A servo motor's front ball bearing must slide lengthwise as the shaft warms. Its bracket is aluminium, which the creeping ring would wear, so a separate seat goes between them.

- Bracket: bore 56 mm, 17 mm deep, closed at the front by a step (the datum). It can be chucked again after the seat is fitted.
- Bearing: steel outer ring 52 mm across and 15 mm wide, its front face 2 mm behind the step. A wave washer fills that space and pushes with 150 N.
- Load: 800 N across the shaft, turning at up to 3,000 rpm.
- Temperature: up to 100 °C; the seat must not come loose.
- Quantity: 6,000 a year.

The seat has to resist wear and stay tight in warm aluminium. Mild steel tube, turned and ground, does both with little waste.

The outside is 56.09 mm, 0.09 mm over the bore. From 20 to 100 °C the aluminium outgrows the steel by 56 × 11 × 10⁻⁶ × 80 = 0.05 mm, so 0.04 mm of press remains.

Pressing closes the thin ring, whose wall is 2 mm. The bore is therefore ground last, in the bracket, to 52.02 mm: enough play for the bearing to slide under 150 N. The length of 17 mm covers bearing and washer together. Chamfers of 0.5 mm on all four edges lead the liner into the bracket and the bearing into the liner.

CAD program (CadQuery, mm):

```python
"""Bearing liner. Steel seat in which the front bearing slides."""

import cadquery as cq

LEAD_IN = 0.5  # chamfer on all four edges
FRONT_BEARING = (25, 52, 15)
WAVE_H = 2
LINER_D, LINER_PRESS, LINER_PLAY = 56, 0.09, 0.02  # its bore is ground after it is pressed in
LINER_H = WAVE_H + FRONT_BEARING[2]


liner = (
    cq.Workplane("XY")
    .circle((LINER_D + LINER_PRESS) / 2)
    .circle((FRONT_BEARING[1] + LINER_PLAY) / 2)
    .extrude(-LINER_H)
    .faces("|Z")
    .edges()
    .chamfer(LEAD_IN)
)

result = liner
```
